A robot's forearm tube has to turn 300° each way and then stop hard, which no fixed stop allows. Two facing grooves, both 22 mm wide on a 97 mm radius, are free for a loose part: one in the housing, 26 mm deep, and one in the tube's gear wheel, 10 mm deep, with 5 mm between the two faces. The housing's groove is open 150° each way to flat, radial steel faces; the wheel's runs 168° each way to the centres of its round ends. The stalled drive gives 2.9 kN·m. At full speed the arm brings 0.23 kJ, which a polyurethane block behind the steel faces takes up in about 10 mm. The part runs in gear oil, and 600 are needed a year.

The wheel drags the block round until it meets the housing's face, so the two free runs add up. They total 150 + 168 = 318°, less half the angle of the part in each groove. With 12° for the body and 4° for the tongue, 302° is left, just past the range.

The stalled drive pushes with 2.9 / 0.097 = 30 kN. The body has flat radial ends to meet the flat faces, and the tongue has round ends to fill the wheel's groove. The tongue's section is about 640 mm², so it shears at 47 MPa, and it bears on the groove's end at about 150 MPa, which C45 stands. A run into the stop at full speed pushes harder: if the polyurethane's force rises evenly, it peaks at about 2 × 0.23 / 0.010 = 46 kN. That is 72 MPa in shear and about 230 MPa on the groove's end, which C45 stands too.

Both parts are 21.2 mm wide, with 0.4 mm of play on each side. The total height is 40.2 mm in 41 mm. The body ends 1.4 mm short of the wheel, so only the tongue reaches it. All walls are upright, so it mills from a block in tiers.

The model, in FreeCAD:

```python
"""Roll stop."""

import math

import FreeCAD as App
import Part
from FreeCAD import Vector


def polar(r, angle, about=Vector(0, 0, 0)):
    return about + Vector(r * math.cos(math.radians(angle)), r * math.sin(math.radians(angle)), 0)


def arc(r, start, end, about=Vector(0, 0, 0)):
    return Part.Arc(*[polar(r, t, about) for t in (start, (start + end) / 2, end)])


def face(curves):
    return Part.Face(Part.Wire([c.toShape() for c in curves]))


def arc_slot(radius, half, middle, spread):
    low, high = middle - spread, middle + spread
    return face([
        arc(radius + half, low, high),
        arc(half, high, high + 180, polar(radius, high)),
        arc(radius - half, high, low),
        arc(half, low + 180, low + 360, polar(radius, low)),
    ])


def sector(inner, outer, middle, spread, r):
    """A part of a ring with flat, radial ends."""
    low, high = middle - spread, middle + spread
    a_out = spread - math.degrees(math.asin(r / (outer - r)))
    a_in = spread - math.degrees(math.asin(r / (inner + r)))

    # rounded corners, counterclockwise from the outer one at the high end
    c1 = arc(r, middle + a_out, high + 90, polar(outer - r, middle + a_out))
    c2 = arc(r, high + 90, middle + a_in + 180, polar(inner + r, middle + a_in))
    c3 = arc(r, middle - a_in + 180, low + 270, polar(inner + r, middle - a_in))
    c4 = arc(r, low + 270, middle - a_out + 360, polar(outer - r, middle - a_out))

    return face([
        arc(outer, middle - a_out, middle + a_out),
        c1,
        Part.LineSegment(c1.EndPoint, c2.StartPoint),
        c2,
        arc(inner, middle + a_in, middle - a_in),
        c3,
        Part.LineSegment(c3.EndPoint, c4.StartPoint),
        c4,
    ])


WHEEL4_END = -204
ROLL_STOP_R = 97
ROLL_STOP_HALF = 11
ROLL_STOP_FLOOR = -173
BLOCK_ARC, TONGUE_ARC, TONGUE_DEEP, STOP_PLAY = 12, 4, 10, 0.4
GROOVE_IN, GROOVE_OUT = ROLL_STOP_R - ROLL_STOP_HALF, ROLL_STOP_R + ROLL_STOP_HALF
ROLL_STOP_H = ROLL_STOP_FLOOR - WHEEL4_END + TONGUE_DEEP - 2 * STOP_PLAY

block = sector(GROOVE_IN + STOP_PLAY, GROOVE_OUT - STOP_PLAY, 90, BLOCK_ARC, 1).extrude(Vector(0, 0, ROLL_STOP_H - TONGUE_DEEP - 1))
tongue = arc_slot(ROLL_STOP_R, ROLL_STOP_HALF - STOP_PLAY, 90, TONGUE_ARC).extrude(Vector(0, 0, ROLL_STOP_H))

result = block.fuse(tongue).removeSplitter()
Part.show(result)
```
